Close the open end of a pool robot's float, and give the owner something to turn it by. Zero is the float body's end face.

The body is a round ASA moulding, 118 mm across with 2.2 mm walls. Beyond a flat wall, 1.6 mm thick and 15 mm above its centre, lies a channel that stays open. A 2 mm bulkhead, 2 mm below the centre, splits the rest. The room below holds air and must stay tight at 0.5 bar from outside; the room above floods. Three webs in the air room end 2.5 mm short of the face.

The float turns inside a ring, which leaves the body's end about 0.2 mm all round, and whose lip begins 2.9 mm out and has a mouth 97 mm across. The ring must keep the float in. Its outer face lies at 15 mm, and nothing should stand beyond it. Two ticks on the ring show the setting. Sun and chlorinated water. 40,000 a year, two for each robot.

The air room must never leak, so the cap is welded to the body with a hot plate, and is therefore ASA as well. Outside pressure pushes it onto the weld.

It starts as a disc 118 mm across and 2.5 mm thick, with a flat edge where the body has its flat wall. The disc is wider than the ring's mouth, so the lip holds the float in, with 0.4 mm of play. A thin rim, 2 mm deep, drops inside the body's wall below the bulkhead and centres the cap for welding.

The disc's underside has a ridge, 1 mm high and 1.5 mm wide, wherever it meets the round wall, the bulkhead and the flat wall. The hot plate melts about 0.5 mm off each part, which brings them 1 mm closer. A plain disc has nothing to spare for that: its rim strikes the webs after 0.5 mm and holds the weld open. With the ridge, the rim starts 1.5 mm clear of the webs and ends 0.5 mm clear, and the disc comes to rest at zero. The rim stands 1 mm beyond the ridge, so the hot plate has a groove for it, 2 mm deep. After welding, the bead that is squeezed out round the float is trimmed flush, or it jams in the ring.

The finger tab is a hollow block that passes through the mouth with about 1 mm to spare. It rises to 13.5 mm and so stays 1.5 mm inside the ring's face. Fingers push on its flat side and in a notch opposite. The hollow saves a thick lump, and a wall across it carries on the bulkhead, so air and water stay apart there too. An arrow, sunk 0.4 mm, points to the ticks.

The model, in CadQuery:

```python
"""Float cap. The float body's end face, the brief's zero, lies at z = 184; z points outward and y up."""

import math
import cadquery as cq

WALL = 2.5
FINE_DRAFT = 0.6
CORNER_R, ROOT_R = 1.2, 0.5  # inside corners: between walls; at ribs, and where another piece lies close
CUP_R = 62.5
CUP_WALL = 3
FLOAT_PLAY, FLOAT_END, FLOAT_CHORD, FLOAT_TAB, FLOAT_TAB_R = 0.4, 184, 15, 197.5, 47.5
FLOAT_BULKHEAD = -2
BULKHEAD_T = 2
FLOAT_WALL = 2.2
WELD_H, WELD_W = 1, 1.5  # the ridge that the weld uses up
FAR = 600


def lean(length, angle):
    return abs(length) * math.tan(math.radians(angle))


def above(y):
    """A plain block that takes all from that y upward."""
    return cq.Workplane("XY").box(2 * FAR, FAR, FAR, centered=(True, False, False)).translate((0, y, 0))


def post(root, tip, d, draft=FINE_DRAFT):
    """A round boss on the z axis, d across at its tip and thicker toward its root."""
    way = cq.Vector(0, 0, math.copysign(1, tip - root))
    cone = cq.Solid.makeCone(d / 2 + lean(tip - root, draft), d / 2, abs(tip - root), cq.Vector(0, 0, root), way)
    return cq.Workplane(obj=cone)


def turned(points):
    """A section (radius, z) revolved about the z axis."""
    return cq.Workplane("XZ").polyline(points).close().revolve(360, (0, 0, 0), (0, 1, 0))


def bar(points):
    """A section (y, z) drawn right across the cap."""
    return cq.Workplane("YZ", origin=(-80, 0, 0)).polyline(points).close().extrude(160)


def bulkhead(edge, root):
    half = BULKHEAD_T / 2
    wide = half + lean(root - edge, 0.55)
    return bar([
        (FLOAT_BULKHEAD + half, edge),
        (FLOAT_BULKHEAD + wide, root),
        (FLOAT_BULKHEAD - wide, root),
        (FLOAT_BULKHEAD - half, edge),
    ])


def float_tab(inset):
    """The finger tab, with a thumb notch opposite the channel."""
    tab = post(FLOAT_END - inset, FLOAT_TAB - inset, 2 * (FLOAT_TAB_R - inset) - 0.6, 1.5)
    tab = tab.cut(bar([
        (FLOAT_CHORD - inset, FLOAT_END - 5),
        (FLOAT_CHORD - 0.8 - inset, FLOAT_TAB + 1),
        (80, FLOAT_TAB + 1),
        (80, FLOAT_END - 5),
    ]))
    tab = (
        tab.edges()
        .filter(lambda e: FLOAT_END + 1 < e.Center().z < FLOAT_TAB - 4 and e.Center().y > 5)
        .fillet(9 - inset)
    )
    tab = tab.faces(">Z").edges().fillet(5 - inset)
    notch = (
        cq.Workplane("XY", origin=(0, 0, FLOAT_TAB + 1))
        .polyline([(33, -54), (15, -31), (-15, -31), (-33, -54)])
        .close()
    )
    if inset:
        notch = notch.offset2D(inset, "intersection")
    return tab.cut(notch.extrude(FLOAT_END - 5 - (FLOAT_TAB + 1), taper=3))


rim = CUP_R - CUP_WALL - FLOAT_PLAY
cap = turned([
    (0, FLOAT_END),
    (rim, FLOAT_END),
    (rim - 0.05, FLOAT_END + 1.3),
    (rim - 1.2, FLOAT_END + WALL),
    (0, FLOAT_END + WALL),
])
collar = turned([
    (rim - 3.9, FLOAT_END + 1),
    (rim - 2.3, FLOAT_END + 1),
    (rim - 2.4, FLOAT_END - 2),
    (rim - 3.8, FLOAT_END - 2),
]).cut(above(FLOAT_BULKHEAD - 2))
cap = (
    cap.union(collar)
    .edges("%CIRCLE")
    .filter(lambda e: abs(e.Center().z - FLOAT_END) < 0.01)
    .edges(cq.selectors.RadiusNthSelector(0))
    .fillet(ROOT_R)
)
cap = cap.cut(above(FLOAT_CHORD)).union(float_tab(0))

# The foot of the tab, round its back and through the thumb notch
top = FLOAT_END + WALL
cap = (
    cap.edges(cq.selectors.BoxSelector((-50, -50, top - 0.1), (50, 10, top + 0.1), boundingbox=True))
    .fillet(ROOT_R)
)

# The rooms inside the tab, rounded along the bulkhead and the notch
rooms = float_tab(FLOAT_WALL).cut(bulkhead(FLOAT_END - FLOAT_WALL, FLOAT_TAB))
rooms = (
    rooms.faces("%PLANE")
    .filter(lambda f: abs(f.normalAt().z) < 0.9 and f.Center().y < 0)
    .edges()
    .filter(lambda e: e.Center().z > FLOAT_END)
    .fillet(CORNER_R)
)
cap = cap.cut(rooms)

arrow = (
    cq.Workplane("XY", origin=(0, 0, FLOAT_TAB - 0.4))
    .polyline([(-5, -4), (0, -19), (5, -4), (3.6, -4), (0, -15), (-3.6, -4)])
    .close()
    .extrude(1.4)
)
cap = cap.cut(arrow)

# The ridge for the hot plate, over the ends of the body's round wall, bulkhead and flat wall
foot, root, flat = FLOAT_END - WELD_H, FLOAT_END + 0.5, FLOAT_CHORD - 0.15
gaps = post(foot, root, 2 * (rim - 0.2 - WELD_W))
for low, high in ((FLOAT_BULKHEAD - WELD_W / 2, FLOAT_BULKHEAD + WELD_W / 2), (flat - WELD_W, 80)):
    gaps = gaps.cut(bar([(low, foot), (low - 0.02, root), (high + 0.02, root), (high, foot)]))
ridge = post(root, foot, 2 * (rim - 0.2)).cut(gaps).cut(above(flat))

result = cap.union(ridge)
```
